A satellite antenna rides above a robotic mower's covers on this part, which also houses its receiver. Measured from the centre of its foot, the cover below has a channel 114 mm wide and 24 deep (it runs along x, its floor ends at x = 56, and it is open toward -x), a 30.3 mm hole and screws at (±20, ±32); an M12 socket with a flat passes the middle; the receiver board, 126 mm across, lies at 65 with four screws at 45°, on a 57 mm radius; a dome of 84.5 mm radius seats at 74, with eight screws on a 76.5 mm radius, the first at 22.5°, and an O-ring of 137 x 2 mm; and a 96 x 21 mm antenna strip is stuck inside. Jets of water must stay out, a branch may push the dome with 130 N at a height of 87, and 20,000 are built yearly.

The channel allows a foot of 56 mm radius at most, yet the board needs 63. So the neck rises at about 53 mm and flares to 71.5 under the rim; at the board its inside leaves about 2.5 mm all round.

ASA lets radio signals through and stands the sun. The inside opens upward for one core, with walls of about 2.5 mm. The smooth lower wall has room for the antenna strip.

A groove 1.5 mm deep squeezes the 2 mm O-ring by a quarter. The dome's screws pass the rim outside it, so their holes stay out of the dry space.

A 30 mm pilot centres the foot, and four blind bosses take screws from below. A push of 130 N, 87 mm up, tips the neck about its foot's edge and pulls the two far screws with about 65 N each.

The part in FreeCAD (millimetres):

```python
"""Neck."""

import math
import FreeCAD as App
import Part
from FreeCAD import Vector

WALL = 3
COVER_WALL = 2.5
DRAFT = 1.5
PIN_DRAFT = 0.6
BOSS_D = 8.5
PILOT_D = 3.3
SMALL_BOSS_D, SMALL_PILOT_D, SMALL_CLEAR_D = 6, 2.3, 3.3  # for 2.9 thread-forming screws
PANEL_HOLE_D = 12.3
PANEL_FLAT = 5.3
CHANNEL_Z = 192
DOME_R = 84.5
DOME_SCREW_R = 76.5
DOME_SEAL_R = 69.5
DOME_SCREWS, DOME_SCREW_START = 8, 22.5  # they pass the rim from below
NECK_R, NECK_WAIST, NECK_FLARE_R, NECK_TOP, LUG_TOP = 53.5, 228, 72, 266, 19
NECK_SCREWS, NECK_PILOT_D = [(x, y) for x in (-20, 20) for y in (-32, 32)], 30
GNSS_BOARD_Z = 257
GNSS_SCREW_R = 57


def rectangle(x, y, size, r=0):
    return [(x + i * size[0] / 2, y + j * size[1] / 2, r) for i, j in ((-1, -1), (1, -1), (1, 1), (-1, 1))]


def ring_of(count, r, start=0):
    return [(r * math.cos(a), r * math.sin(a)) for a in (math.radians(start + 360 * k / count) for k in range(count))]


def outline(corners, z=0):
    """A closed wire of lines and corner arcs."""
    spots, runs = [Vector(c[0], c[1], z) for c in corners], []
    for before, spot, after, corner in zip(spots[-1:] + spots, spots, spots[1:] + spots[:1], corners):
        r = corner[2] if len(corner) > 2 else 0
        if not r:
            runs.append([spot])
            continue
        u, v = (before - spot).normalize(), (after - spot).normalize()
        half = u.getAngle(v) / 2
        reach = r / math.tan(half)
        middle = spot + (u + v).normalize() * (r / math.sin(half) - r)
        runs.append([spot + u * reach, middle, spot + v * reach])
    edges = []
    for run, following in zip(runs, runs[1:] + runs[:1]):
        if len(run) > 1:
            edges.append(Part.Arc(*run).toShape())
        edges.append(Part.LineSegment(run[-1], following[0]).toShape())
    return Part.Wire(edges)


def pad(x, y, size, r, start, end, draft=DRAFT):
    """A rounded rectangle, drawn from start to end; it narrows toward the end by the draft."""
    lean = abs(end - start) * math.tan(math.radians(draft))
    first = outline(rectangle(x, y, size, r), start)
    last = outline(rectangle(x, y, (size[0] - 2 * lean, size[1] - 2 * lean), r - lean), end)
    return Part.makeLoft([first, last], True, True)


def peg(x, y, start, end, d, draft=PIN_DRAFT):
    """A round boss or hole, d across at its start; a positive draft narrows it toward the end."""
    length = abs(end - start)
    way = Vector(0, 0, math.copysign(1, end - start))
    return Part.makeCone(d / 2, d / 2 - length * math.tan(math.radians(draft)), length, Vector(x, y, start), way)


def boss(x, y, face, root, d=BOSS_D):
    """A screw boss, d across at its face and wider toward its root."""
    return peg(x, y, face, root, d, -PIN_DRAFT)


def hole(x, y, start, end, d=PILOT_D):
    return Part.makeCylinder(d / 2, end - start, Vector(x, y, start))


def cored(x, y, mouth, floor, d=PILOT_D):
    """A deep hole that a drafted pin forms; it is d across about 8 mm down."""
    return peg(x, y, mouth, floor, d + 0.15, 0.55)


def socket_hole(x, y, start, end):
    """The hole for an M12 socket, with its flat toward -x."""
    corner = Vector(x - PANEL_FLAT - 0.15, y - PANEL_HOLE_D, start - 1)
    keep = Part.makeBox(2 * PANEL_HOLE_D, 2 * PANEL_HOLE_D, end - start + 2, corner)
    return hole(x, y, start, end, PANEL_HOLE_D).common(keep)


def revolved(corners):
    """A section (r, z), turned about z."""
    section = outline(corners).rotated(Vector(0, 0, 0), Vector(1, 0, 0), 90)
    return Part.Face(section).revolve(Vector(0, 0, 0), Vector(0, 0, 1), 360)


def neck_room(d=COVER_WALL):
    """z = 0 is the neck's foot."""
    waist, top = NECK_WAIST - CHANNEL_Z, NECK_TOP - CHANNEL_Z
    return revolved([(0, d), (NECK_R - 0.8 - d, d, 1), (NECK_R - d, waist + d / 4), (DOME_SEAL_R - 1 - d, top - 8), (DOME_SEAL_R - 0.5 - d, top + 1), (0, top + 1)])


def make_neck():
    waist, top, board = NECK_WAIST - CHANNEL_Z, NECK_TOP - CHANNEL_Z, GNSS_BOARD_Z - CHANNEL_Z
    neck = revolved([(0, 0), (NECK_R - 0.8, 0, 2), (NECK_R, waist), (NECK_FLARE_R - 0.5, top - 3), (DOME_R - 3, top - 3), (DOME_R - 2.9, top), (0, top)])
    neck = neck.fuse(pad(-NECK_R - 3, 0, (14, 26), 3, LUG_TOP, 0)).removeSplitter()
    neck = neck.cut(neck_room())
    neck = neck.cut(pad(-NECK_R - 4.3, 0, (6.4, 21), 1, 0, 16.5))

    added = [peg(0, 0, 0, -2.5, NECK_PILOT_D, 2), peg(0, 0, 1, WALL, NECK_PILOT_D, 2)]  # pilot, and seat of the socket
    added += [boss(x, y, 16, 1) for x, y in NECK_SCREWS]
    added += [boss(x, y, board, 30, SMALL_BOSS_D).common(neck_room(1)) for x, y in ring_of(4, GNSS_SCREW_R, 45)]
    neck = neck.fuse(added).removeSplitter()

    holes = [cored(x, y, 0, 14) for x, y in NECK_SCREWS]
    holes += [socket_hole(0, 0, 0, WALL), peg(0, 0, -2.5, 0, NECK_PILOT_D - 4.4, 2)]
    holes += [cored(x, y, board, board - 10.5, SMALL_PILOT_D) for x, y in ring_of(4, GNSS_SCREW_R, 45)]
    holes += [hole(x, y, top - 4, top, SMALL_CLEAR_D) for x, y in ring_of(DOME_SCREWS, DOME_SCREW_R, DOME_SCREW_START)]
    holes.append(hole(0, 0, top - 1.5, top, 2 * DOME_SEAL_R + 2.8).cut(hole(0, 0, top - 1.5, top, 2 * DOME_SEAL_R - 2.6)))  # O-ring 137 x 2
    return neck.cut(holes).removeSplitter()


result = make_neck()
Part.show(result)
```
